- Carries a sliding wire belt on a food conveyor, from the tail to at least x 795; strips on a moving carriage take over there.
- Datum: axis of the rear of two fixed 14 mm rods; x toward the nose, z up. The other rod is at x 367, z 0.
- Belt underside: z 28.4. Its joints hang 32 mm to either side of the strip's middle.
- Tail roller discs, at their foremost setting, come within 19 mm behind the datum.
- The carriage's 16 mm cross rods, axes at z -20, hold up the strip's front. They stand at x 826, 1066, 1306 and 1546, and all move up to 400 toward the tail, sliding in underneath.
- Combs on the carriage leave 18 mm of width.
- On each fixed rod the strip sits between two level cross pins, 3 mm thick and 20 mm long, which leave 17 mm of width.
- Load: 98 N, from a 10 kg product that stands over one strip.
- 80 °C washes; a plastic strip may grow 1% in length.
- 180 a year.

A belt rubbing dry on the strip calls for UHMW polyethylene. Its outline is flat, so it is routed from sheet, 16 mm thick to run freely in the 18 mm combs and in the 17 mm between the pins.

It is 40 mm high, which puts its underside 0.4 mm above the carriage's rods. The longest free span is 459 mm, from the front fixed rod to the first carriage rod. With all 98 N in the middle and a modulus of 700 N/mm², it sags 3.3 mm, but only 0.7 mm at x 795, where the carriage's strips take over. The stress is 2.6 N/mm², against some 20 at yield.

The strip runs from 17 mm behind the datum to x 1135, so two carriage rods lie under it even with the carriage fully out. Over the front 50 mm the underside rises 20 mm, and a rod arriving from the nose slides under. Both top ends drop 4 mm over 20 mm as lead-ins for the belt.

The rear rod has a round 14.2 mm hole. The front one has a slot 24.2 long: the strip grows 3.7 mm there and has 5.

That slot is longer than the 20 mm pins beside it. With the pins level, a strip pushed sideways slips over one, which then no longer holds it and leaves only 2.1 mm for the 3.7 mm of growth. The rod's designer is therefore asked to turn the front rod a quarter, so that its pins stand upright. They then reach 2.9 mm past the 14.2 mm high slot above and below, and the strip's growth takes nothing from that. The rod is round and bolted at its ends, so the turn needs no new part.

The part in CadQuery (millimetres):

```python
"""Bed strip. Threaded on two rods at the tail, and fixed by the rear one; its tapered front lies on the carriage's rods, in the combs. The origin is at the top of its front end, which is x 1135, z 28.4 in the brief; x runs toward the tail here, against the brief's. The figures below count x from the machine's front legs and z from the floor."""

import math
import cadquery as cq

SLIP = 0.2  # play of a pin or spigot in a cut hole
GROWTH, SLOT_SPARE = 0.01, 0.5  # in an 80 C wash it outgrows steel by this share of its length; what a slot has left then
ROD_D = 14
BED_RODS = [(828, 1120), (1195, 1120)]
BELT_TOP = 1150
BELT_WIRE = 1.6
BED_Z = BELT_TOP - BELT_WIRE
STRIP_W, BED_STRIP_H, BED_FRONT, BED_END = 16, 40, 60, 1212
STRIP_LEAD_IN, STRIP_TAPER = (20, 4), 50  # for the belt above, for the carriage's rods below
CAP_H = 20


def side_view(x=0, z=0):
    """A workplane in the machine's x and z, for a piece whose origin lies at (x, z)."""
    return cq.Workplane("XZ", origin=(-x, 0, -z))


def growth_room(x, fixed):
    """How much longer than its sleeve or rod the slot at x is, in a polyethylene part that is fixed at that place."""
    return 0 if x == fixed else 2 * math.ceil(GROWTH * abs(x - fixed) + SLOT_SPARE)


bottom, lead, low = BED_Z - BED_STRIP_H, STRIP_LEAD_IN[0], BED_Z - STRIP_LEAD_IN[1]
front_rod, rear_rod = BED_RODS
hole_d = ROD_D + SLIP

result = (
    side_view(BED_FRONT, BED_Z)
    .polyline([(BED_FRONT, low), (BED_FRONT, BED_Z - CAP_H), (BED_FRONT + STRIP_TAPER, bottom), (BED_END, bottom),
               (BED_END, low), (BED_END - lead, BED_Z), (BED_FRONT + lead, BED_Z)])
    .close()
    .moveTo(*front_rod)
    .slot2D(hole_d + growth_room(front_rod[0], rear_rod[0]), hole_d)  # this rod's pins must stand upright; level, they would slip in
    .moveTo(*rear_rod)
    .circle(hole_d / 2)
    .extrude(STRIP_W / 2, both=True)
)
```
